A pallet wrapping robot needs the same small upright in four places, 6,000 a year in all.

- Each stands on a flat steel plate and holds a screw whose axis is parallel to the plate and 48 mm from it.
- Two of them carry the ends of the hood's gas spring. The spring's eye is 9.6 mm thick and turns on a shoulder screw with an M6 thread 11 mm long. The force is up to 160 N, square to the screw.
- The other two hang under the mast's cap, flat against the inside of the mast's 3 mm walls. M6 × 12 screws come through the walls from outside, and nobody can reach in to hold a nut.
- Indoors, 5 to 40 °C.

No nut can be held inside the mast, so the thread must be in the part. That settles an 8 mm plate, which gives an M6 screw more than its diameter of thread. The shoulder screw's 11 mm thread passes right through.

The lug is laser-cut from S235, tapped, and welded by its foot. It is 28 mm wide, which leaves 11 mm of steel on either side of the thread, and 62 mm high, 14 mm past the screw's axis. The upper corners are rounded to 10 mm.

The gas spring pushes parallel to the plate. Across the width, where the plate is strong, 160 × 48 = 7.7 N m on a modulus of 8 × 28² / 6 = 1,045 mm³ gives 7 MPa. The eye's middle is 5 mm off the plate's face, so 9 mm from the plate's own middle, which bends it the weak way too: at most 160 × 9 = 1.4 N m on 28 × 8² / 6 = 299 mm³, or 5 MPa. Together that is 12 MPa at most, and S235 yields at 235. A thinner plate would carry that too, but would hold less thread.

The part in build123d (millimetres):

```python
"""Lug, drawn lying flat: its foot is at y = 0, its height runs along y and its thickness along z."""

from build123d import *

UP = (0, 0, 1)
CUT = Mode.SUBTRACT
LUG = (28, 62, 8)
LUG_HOLE = 48


def at(x, y, z, way=UP, x_dir=None):
    """A place whose z axis points along way."""
    return Plane((x, y, z), x_dir=x_dir, z_dir=way).location


def outline(*corners):
    """A sketch through corners (x, y) or (x, y, radius)."""
    with BuildSketch(mode=Mode.PRIVATE) as sketch:
        Polygon(*[c[:2] for c in corners], align=None)
        for c in corners:
            if len(c) > 2:
                fillet(sketch.vertices().sort_by_distance((c[0], c[1], 0))[0], c[2])
    return sketch.sketch


def along_z(sketch, z0, z1, mode=Mode.ADD):
    """Extrudes a sketch drawn in (x, y)."""
    extrude(Plane.XY.offset(z0) * sketch, amount=z1 - z0, dir=UP, mode=mode)


def places(spots, way):
    return [s if isinstance(s, Location) else at(*(*s, 0)[:3], way) for s in spots]


def holes(spots, d, way=UP, reach=15):
    """Holes that run reach to either side of the spots."""
    with Locations(*places(spots, way)):
        Cylinder(d / 2, 2 * reach, mode=CUT)


d = 6

wide, high, t = LUG
with BuildPart() as lug:
    along_z(outline((-wide / 2, 0), (wide / 2, 0), (wide / 2, high, 10), (-wide / 2, high, 10)), 0, t)
    holes([(0, LUG_HOLE)], d)

result = lug.part
```
